This part closes the front of a servo motor, carries its front bearing and bolts it to the machine. Datum: flange face and shaft axis, z rearward.
- Machine: 72 mm square face, bore for a 60 j6 pilot 3 mm high, four M6 screws with 12 mm washers on a 75 mm circle at 45 degrees, fitted from behind.
- Shaft seal 20 x 30 x 7 at z = 2.5 to 9.5.
- Steel bearing, 40 mm outside, z = 13 to 25, kept by a 40 x 1.75 bore circlip. It carries 511 N radially and must stay tight 60 K warmer.
- Housing behind: joint at z = 20, bore 57 mm and 5.5 deep, M4 threads at (17.5, 31.5) and its quarter turns. The joint must be watertight.
- Inside the housing, radius 24 is free up to z = 30.
- Torque 8 Nm. IP67.
- 10,000 a year.

Seal, bearing, pilot and rear spigot have to share one axis, so I put them all in one piece: an A380 die casting, turned at both ends. The bearing seat is 0.025 mm tight. Aluminium opens about 0.024 mm more than the steel ring over 60 K, so at nominal sizes the grip just lasts. At the limits it doesn't: an N6 seat may be 39.988 mm and the ring 39.989 mm, which is 0.001 mm tight when cold and a gap of about 0.023 mm when warm. So I have the outer ring bonded in as well, with a retaining compound that fills 0.03 mm and stands 150 °C, brushed thinly on the ring's outside and kept off the bearing's faces. The shield is warmed from 20 to 100 °C first, which opens the seat by 0.07 mm: even the tightest pair, at 0.028 mm, then drops in without scraping the compound off. Both are kept at 80 °C until it has set. It thus fills the gap that the loosest pair has when 60 K warmer, and cooling only squeezes it. The ring can set 0.012 mm off centre at most. The bearing's load puts 511 / (40 x 12) = 1.1 N/mm2 on the compound, which is little for it. The price is that a worn bearing is changed together with its shield.

The seal sits in a nose with a 2.6 mm wall, inside a dish that saves metal. The bearing hub has a 3 mm wall and stands free of the spigot, tied to it by four ribs 2.2 mm wide at the top, so no thick mass forms between them. Pockets in the joint face thin the four arms in the same way.

The M4 heads sink into notches 6 mm deep in the front face, clear of the machine. The 5 mm spigot carries an O-ring groove 1.2 mm deep, which squeezes a 1.5 mm cord by a fifth. Behind the flange, scooped corners give each M6 washer a level seat.

CAD program (build123d, mm):

```python
"""Flange shield."""

import math
from functools import cache
from build123d import *

DRAFT, CORE_DRAFT = 1, 2  # degrees on the outside and on the cores of die castings
STOCK = 0.6  # on cast faces that are machined
SLIP = 0.04
SEAT_PRESS = 0.025
CLEAR = {2: 2.2, 2.5: 2.9, 3: 3.4, 4: 4.5}
GROOVE_W = 2
GROOVE_DEPTH = 1.2
FLANGE_T = 8
FRONT_SEAM = 20
HALF, CROWN_FLAT, CORNER_R = 36, 17, 45
ARM = 22
CHANNEL_FILLET = 6
CHANNEL_CHAMFER = 5.8
SCOOP_R = 6.3
BAND_HALF, BAND_DEPTH, ARMS, EDGE_BLEND = 12, 0.7, (0, 90, 180, 270), 0.8
BOLT_ALONG, BOLT_OUT = 17.5, 31.5  # a flange screw in one corner of each arm; the other faces a tie bolt's head in the housing behind, and is only cored to keep the wall even
NOTCH_R = 5
FLANGE_SEAT = 6
PILOT_D, PILOT_H, MOUNT_PCD, MOUNT_D = 60, 3, 75, 6.5
WASHER_SEAT_D, WASHER_SEAT_DEPTH = 12.4, 0.4  # takes an M6 washer, ISO 7089 or ISO 7092
DISH_R, DISH_FLOOR, NOSE_R, NOSE_FACE = 27, 9.5, 17.6, 2
SEAL_OD = 30
SEAL_W = 7
SEAL_AT = 2.5
FRONT_BEARING, FRONT_BEARING_AT = (17, 40, 12, 24.4), 13  # 6203: bore, outside, width, inner ring; 21,000 h at 6000 rpm with 400 N on the shaft
FRONT_HUB_R, FRONT_HUB_END, HUB_POCKET_FLOOR, SEAL_BACK_D = 23, 29, 15, 27
BORE_CLIP_D, BORE_CLIP_T = 42.5, 1.75  # DIN 472 40 x 1.75
FLANGE_SPIGOT_D, SPIGOT_L = 57, 5
ARM_POCKET_W = 2 * (BOLT_ALONG - NOTCH_R - 1.5)  # leaves a wall to the flange screw's notch, and a land beside the tie bolt's pocket in the housing behind
BOLT_R, BOLT_ANGLE = math.hypot(BOLT_ALONG, BOLT_OUT), math.degrees(math.atan2(BOLT_OUT, BOLT_ALONG))
FLANGE_SCREW_ANGLE, TIE_BOLT_ANGLE = BOLT_ANGLE, 180 - BOLT_ANGLE
FLANGE_SCREWS, TIE_BOLTS, MOUNT_HOLES = (
    [(r * math.cos(math.radians(start + turn)), r * math.sin(math.radians(start + turn))) for turn in ARMS] for r, start in ((BOLT_R, FLANGE_SCREW_ANGLE), (BOLT_R, TIE_BOLT_ANGLE), (MOUNT_PCD / 2, 45)))
ON_BASE = (Align.CENTER, Align.CENTER, Align.MIN)


def lean(depth, angle=DRAFT):
    return depth * math.tan(math.radians(angle))


def polar(r, angle):
    return r * math.cos(math.radians(angle)), r * math.sin(math.radians(angle))


def level(z, way=1):
    """A sketch plane across Z; way is the side that it faces."""
    return Plane((0, 0, z), x_dir=(1, 0, 0), z_dir=(0, 0, way))


def half_section(*points):
    """Radii and heights, to be revolved about Z."""
    with BuildSketch(Plane.XZ) as s:
        Polygon(*points, align=None)
    return s.sketch


def ring_section(inner_d, outer_d, z0, z1, edge=0.0):
    with BuildSketch(Plane.XZ) as s:
        with Locations((inner_d / 2, z0)):
            Rectangle((outer_d - inner_d) / 2, z1 - z0, align=(Align.MIN, Align.MIN))
        if edge:
            chamfer(s.vertices(), edge)
    return s.sketch


def crowned_square(z, inset=0.0):
    """Each side is flat in the middle and falls away to a corner on the 90 circle."""
    half, corner = HALF - inset, polar(CORNER_R - 1.03 * inset, 45)
    with BuildSketch(level(z)) as s:
        with BuildLine():
            for turn in range(0, 360, 90):
                a, b, c, d = (Vector(*p).rotate(Axis.Z, turn) for p in ((corner[0], -corner[1]), (half, -CROWN_FLAT), (half, CROWN_FLAT), corner))
                Line(b, c)
                TangentArc(c, d, tangent=c - b)
                TangentArc(b, a, tangent=b - c)
        make_face()
    return s.sketch


def channel(z, wider=0.0, root="round"):
    """The channel in the corner between +X and +Y."""
    with BuildSketch(level(z)) as s:
        with Locations((ARM - wider, ARM - wider)):
            Rectangle(ARM, ARM, align=(Align.MIN, Align.MIN))
        inner = s.vertices().sort_by_distance((0, 0))[0]
        if root == "round":
            fillet(inner, CHANNEL_FILLET + wider)
        else:
            chamfer(inner, CHANNEL_CHAMFER + 0.6 * wider)
            fillet(s.vertices().sort_by_distance((0, 0))[:2], EDGE_BLEND)
    return s.sketch


def cross_section(z, less=0.0, root="round"):
    """The crowned square less its four channels, with the edges of the arms rounded."""
    with BuildSketch() as s:
        add(crowned_square(0, less))
        add(all_round(channel(0, less, root)), mode=Mode.SUBTRACT)
        fillet([v for v in s.vertices() if abs(min(abs(v.X), abs(v.Y)) - ARM + less) < 0.01 and max(abs(v.X), abs(v.Y)) > BOLT_OUT], EDGE_BLEND)
    return s.sketch.moved(Location((0, 0, z)))


def band(z, deeper=0.0):
    """The shallow band in the +X side."""
    floor = HALF - BAND_DEPTH - deeper
    with BuildSketch(level(z)) as s:
        Polygon((floor, -BAND_HALF), (floor + 2, -BAND_HALF - 4), (floor + 2, BAND_HALF + 4), (floor, BAND_HALF), align=None)
    return s.sketch


def screw_notch(z, xy, r, toward):
    """Room for a screw's head, open toward the outside."""
    with BuildSketch(level(z)) as s:
        with Locations(Location(xy, toward) * Location((15, 0))):
            SlotCenterToCenter(30, 2 * r)
    return s.sketch


def all_round(part, count=4):
    return [part.rotate(Axis.Z, 360 * k / count) for k in range(count)]


def between(*sketches):
    """The drafted body between like sketches."""
    with BuildPart() as p:
        loft(sketches, ruled=True)
    return p.part


def disc(z, r, xy=(0, 0)):
    with BuildSketch(level(z)) as s:
        with Locations(xy):
            Circle(r)
    return s.sketch


def cored(places, d, mouth, floor):
    """Cast holes, d across at the mouth: leads for the drill, or only to keep the wall even."""
    with BuildPart() as p:
        with Locations(level(mouth, math.copysign(1, floor - mouth))):
            Cone(d / 2, d / 2 - lean(abs(floor - mouth), 1.5), abs(floor - mouth), align=ON_BASE)
    return [Pos(*xy) * p.part for xy in places]


def rib(angle, r0, r1, z0, z1, w):
    """A radial rib, w wide at its top z1."""
    def top(z, wide):
        with BuildSketch(level(z)) as s:
            with Locations(polar((r0 + r1) / 2 - (wide - w) / 4, angle)):
                RectangleRounded(r1 - r0 + (wide - w) / 2, wide, 0.45 * wide, rotation=angle)
        return s.sketch
    return between(top(z0, w + 2 * lean(abs(z1 - z0), CORE_DRAFT)), top(z1, w))


def spigot_section(d, face, way, length=SPIGOT_L):
    """Radii and heights of a turned spigot with its lead-in, from its tip to the rim of the face it stands on."""
    r, tip = (d - SLIP) / 2, face + way * length
    return [(r - 0.6, tip), (r, tip - way * 0.6), (r, face), (CORNER_R + 1, face)]


def spigot_stock(d, face, way, length=SPIGOT_L):
    points = spigot_section(d, face, way, length)
    r, tip = points[0]
    return half_section((r - 1, tip + way), *points, (CORNER_R + 1, tip + way))


def ring_groove(d, middle):
    return ring_section(d - 2 * GROOVE_DEPTH, d + 1, middle - GROOVE_W / 2, middle + GROOVE_W / 2)


def bore_section(d, mouth, floor, inner_d):
    """Radii and heights of a bored seat with its lead-in, from the mouth to its shoulder."""
    way = math.copysign(1, floor - mouth)
    return [(d / 2 + 0.5, mouth), (d / 2, mouth + 0.5 * way), (d / 2, floor), (inner_d / 2, floor)]


def bore_stock(d, mouth, floor):
    out = mouth - math.copysign(1, floor - mouth)
    return half_section((0, out), (d / 2 + 1.5, out), *bore_section(d, mouth, floor, 0))


FLANGE_RING_AT = FRONT_SEAM + 2.3
FRONT_BEARING_END = FRONT_BEARING_AT + FRONT_BEARING[2]
FRONT_SEAT_D = FRONT_BEARING[1] - SEAT_PRESS  # nominal, in N6; at the limits it would come loose when 60 K warmer, so the ring is bonded in too, with a compound set at 80 C
FLANGE_CORES_MEET = FRONT_BEARING_AT - 1.5
PILOT = [(PILOT_D / 2 - 0.5, -PILOT_H), (PILOT_D / 2, 0.5 - PILOT_H), (PILOT_D / 2, 0), (CORNER_R + 1, 0)]


def flange_front_cores():
    xy, deep = (BOLT_ALONG, BOLT_OUT), FLANGE_SEAT + STOCK
    notches = all_round(between(screw_notch(-STOCK, xy, NOTCH_R + lean(deep, CORE_DRAFT), 90), screw_notch(FLANGE_SEAT, xy, NOTCH_R, 90)))
    return notches + cored(MOUNT_HOLES, MOUNT_D - 0.5, -STOCK, FLANGE_T - WASHER_SEAT_DEPTH)


def arm_core(mouth, floor):
    """A pocket in the joint face, between the spigot and the outer wall"""
    with BuildPart() as p:
        with BuildSketch(level(mouth)) as s:
            Rectangle(ARM_POCKET_W, 33.4, align=(Align.CENTER, Align.MIN))
            Circle(FLANGE_SPIGOT_D / 2 + 1, mode=Mode.SUBTRACT)
            fillet(s.vertices(), 1)
        extrude(amount=floor - mouth, taper=1.5)
    return p.part


@cache
def flange_casting():
    front, rear, tip = -STOCK, FRONT_SEAM + STOCK, FRONT_SEAM + SPIGOT_L
    slim, at_plate, scoop = lean(rear - front), lean(FLANGE_T - front), polar(MOUNT_PCD / 2, 45)
    seal_r, seat_r, back_r = SEAL_OD / 2 - STOCK, FRONT_BEARING[1] / 2 - STOCK, SEAL_BACK_D / 2
    pocket_r, web, floor = FLANGE_SPIGOT_D / 2 - 2.7, FRONT_BEARING_AT, HUB_POCKET_FLOOR
    with BuildPart() as p:
        loft([crowned_square(front), crowned_square(FLANGE_T, at_plate)], ruled=True)
        loft([cross_section(FLANGE_T, at_plate), cross_section(rear, slim)], ruled=True)
        add(all_round(between(disc(FLANGE_T, SCOOP_R, scoop), disc(rear, SCOOP_R + slim - at_plate, scoop))), mode=Mode.SUBTRACT)
        add(all_round(between(disc(FLANGE_T - WASHER_SEAT_DEPTH, WASHER_SEAT_D / 2, scoop), disc(FLANGE_T, SCOOP_R, scoop))), mode=Mode.SUBTRACT)
        add(all_round(between(band(FLANGE_T, at_plate), band(rear, slim)), 2), mode=Mode.SUBTRACT)
        # pilot, spigot and bearing hub
        revolve(half_section((0, -PILOT_H - STOCK), (PILOT_D / 2 + 0.4, -PILOT_H - STOCK), (PILOT_D / 2 + 0.5, front), (0, front)), Axis.Z)
        revolve(half_section((0, rear), (FLANGE_SPIGOT_D / 2 + STOCK, rear), (FLANGE_SPIGOT_D / 2 + 0.4, tip), (FRONT_HUB_R + 1, tip), (FRONT_HUB_R + 1, FRONT_HUB_END), (0, FRONT_HUB_END)), Axis.Z)
        # the dish round the seal's nose
        revolve(half_section((0, -5), (DISH_R + 0.3, -5), (DISH_R - 0.3, DISH_FLOOR - 1), (DISH_R - 1.3, DISH_FLOOR), (NOSE_R + 1.3, DISH_FLOOR), (NOSE_R + 0.3, DISH_FLOOR - 1), (NOSE_R, NOSE_FACE),
                             (seal_r + 0.2, NOSE_FACE), (seal_r - 0.1, SEAL_AT + SEAL_W - STOCK), (back_r + 0.2, SEAL_AT + SEAL_W - STOCK), (back_r, FLANGE_CORES_MEET), (0, FLANGE_CORES_MEET)), Axis.Z, mode=Mode.SUBTRACT)
        # bearing seat and the ribbed pocket round it
        revolve(half_section((0, FLANGE_CORES_MEET), (back_r, FLANGE_CORES_MEET), (back_r + 0.2, web + STOCK), (seat_r - 0.2, web + STOCK), (seat_r + 0.3, FRONT_HUB_END), (FRONT_HUB_R, FRONT_HUB_END), (FRONT_HUB_R + 0.4, floor + 0.6),
                             (FRONT_HUB_R + 1, floor), (pocket_r - 0.9, floor), (pocket_r - 0.3, floor + 0.6), (pocket_r + 0.1, FRONT_HUB_END + 1), (0, FRONT_HUB_END + 1)), Axis.Z, mode=Mode.SUBTRACT)
        add([rib(turn, FRONT_HUB_R - 1.5, pocket_r + 2, floor - 0.5, FRONT_SEAM, 2.2) for turn in range(45, 360, 90)])
        add(flange_front_cores(), mode=Mode.SUBTRACT)
        add(all_round(arm_core(rear, 5.5)) + cored(FLANGE_SCREWS, CLEAR[4] - 0.4, rear, FLANGE_SEAT) + cored(TIE_BOLTS, 5.6, rear, 2.5), mode=Mode.SUBTRACT)
    return p.part


@cache
def make_flange_shield():
    with BuildPart() as p:
        add(flange_casting())
        revolve(half_section((0, -5), (0, -PILOT_H), *PILOT, (CORNER_R + 1, -5)), Axis.Z, mode=Mode.SUBTRACT)
        revolve(bore_stock(SEAL_OD, NOSE_FACE, SEAL_AT + SEAL_W), Axis.Z, mode=Mode.SUBTRACT)
        revolve(spigot_stock(FLANGE_SPIGOT_D, FRONT_SEAM, 1), Axis.Z, mode=Mode.SUBTRACT)
        revolve(ring_groove(FLANGE_SPIGOT_D, FLANGE_RING_AT), Axis.Z, mode=Mode.SUBTRACT)
        revolve(bore_stock(FRONT_SEAT_D, FRONT_HUB_END, FRONT_BEARING_AT), Axis.Z, mode=Mode.SUBTRACT)
        revolve(ring_section(FRONT_BEARING[1] - 1, BORE_CLIP_D, FRONT_BEARING_END, FRONT_BEARING_END + BORE_CLIP_T + 0.1), Axis.Z, mode=Mode.SUBTRACT)
        with PolarLocations(MOUNT_PCD / 2, 4, 45):
            Hole(MOUNT_D / 2)
        with PolarLocations(BOLT_R, 4, FLANGE_SCREW_ANGLE):
            Hole(CLEAR[4] / 2)
    return p.part


result = make_flange_shield()
```
